- Anchors a telescope cylinder inside a sliding boom section, across its width.
- Section: 100 mm wide outside, walls 6 mm, with reamed 25 mm holes in line.
- Cylinder eye: 84 mm wide, centred, bore 25 mm, with an M8 set screw pointing at the middle of the bore.
- Shim rings 25 x 35 fill the room between eye and walls: a pack of 1.75 mm at each side, made up to suit the tube, leaves the eye 0.25 mm of drift each way.
- The section slides inside a larger one with 4 mm beside it, so nothing may stand out of its faces.
- 29.5 kN across the pin, either way; hardly any turning.
- Fitted once from the side, rarely removed. 120 a year.

Nothing may project, so heads, caps and circlips are out. The pin is a plain bar 99 mm long that ends 0.5 mm inside each face. The eye's own set screw keeps it there, in a groove 9 mm wide and 1.5 mm deep at mid-length. The groove lies inside the eye, away from the loaded ends.

Each wall takes 14.8 kN on 5 mm of pin, clear of the chamfer: 14,750 / (25 x 5) = 118 MPa. The short grip is the weak point, because any sideways drift shortens it, so the groove is only 1 mm wider than the screw. The shims beside the eye matter as much: they let it drift only 0.25 mm, where the bare eye could go 2 mm and push the pin out of a face. With the pin set central and the screw tightened onto the groove's floor, both ends stay inside the faces, and the worse wall keeps 4.75 mm of pin: 14,750 / (25 x 4.75) = 124 MPa. Shear in the pin is just 30 MPa.

It is turned from 42CrMo4 to 24.94 mm, with 0.5 mm chamfers to find the far hole, and zinc plated. It hardly turns, so I leave it unhardened.

CAD program (FreeCAD, mm):

```python
"""Inner pin. Stays inside the tube's faces, as it slides into the middle boom; a set screw in the cylinder's eye holds it by its groove."""

import FreeCAD as App
import Part
from FreeCAD import Vector

PLAY = 0.06  # running fits, taken off the shaft
INNER = (100, 140, 6)
RAM_PIN_D = 25
LOCK_GROOVE = (22, 9)  # for the set screw of the inner pin

r, end, (root, width) = (RAM_PIN_D - PLAY) / 2, INNER[0] / 2 - 0.5, LOCK_GROOVE

pin = Part.makeCylinder(r, 2 * end, Vector(0, 0, -end))
pin = pin.makeChamfer(0.5, [e for e in pin.Edges if isinstance(e.Curve, Part.Circle)])

base = Vector(0, 0, -width / 2)
groove = Part.makeCylinder(r + 1, width, base).cut(Part.makeCylinder(root / 2, width, base))
pin = pin.cut(groove)

result = pin
Part.show(result)
```
